Two bare spring contacts charge a robot with 6 A at 24 V, and one insulating part must hang them under a steel deck 4 mm thick. Take the deck's underside as z = 0 and the middle between its two 4.5 mm holes, at x ±7, as the origin. The contacts lie at z −17 and −44. Each has a root 14 mm high that is fixed to an end face at x −15, by screws at y ±6, and then bends round to press on the rear face at y +12.5. All screws are thread-forming ones for plastic, 3.5 mm thick and 13 mm long. The air is dry and indoor; 1,500 a year are wanted.

The part has to insulate, hold screws and keep two faces square, which a plain block of acetal does without a mould. It is sawn from bar of 30 by 25 mm with 2 mm corners, to a length of 54 mm, so the lower contact's root ends 3 mm above its foot. Between the two roots 13 mm of bare plastic remain.

All screws form their own thread in 2.7 mm holes, so there are no inserts. Two holes in the top, 11 mm deep, take the screws through the deck. Four in the end face, 14 mm deep, take the contacts, two to each, so that a contact can't turn when the dock pushes its nose. The top holes end at z −11, and more than 4 mm of acetal stay between them and the upper pair in the end face.

The part in CadQuery (millimetres):

```python
"""Contact block. Hangs under the deck; its top is z = 0."""

import cadquery as cq

CONTACT_ZS = (115, 142)
PILOT_D = 2.7
DECK_Z = 159
BLOCK = (30, 25, 54)
BLOCK_CORNER = 2
BLOCK_SCREW = 7
BLOCK_PILOTS = (11, 14)
CONTACT_SCREW = 6

block = (
    cq.Workplane("XY")
    .rect(*BLOCK[:2])
    .extrude(-BLOCK[2])
    .edges("|Z")
    .fillet(BLOCK_CORNER)
    .faces(">Z")
    .workplane(origin=(0, 0, 0))
    .pushPoints([(s * BLOCK_SCREW, 0) for s in (-1, 1)])
    .hole(PILOT_D, BLOCK_PILOTS[0])
)

contact_pilots = (
    cq.Workplane("YZ", origin=(-BLOCK[0] / 2, 0, 0))
    .pushPoints([(s * CONTACT_SCREW, z - DECK_Z) for s in (-1, 1) for z in CONTACT_ZS])
    .circle(PILOT_D / 2)
    .extrude(BLOCK_PILOTS[1])
)

result = block.cut(contact_pilots)
```
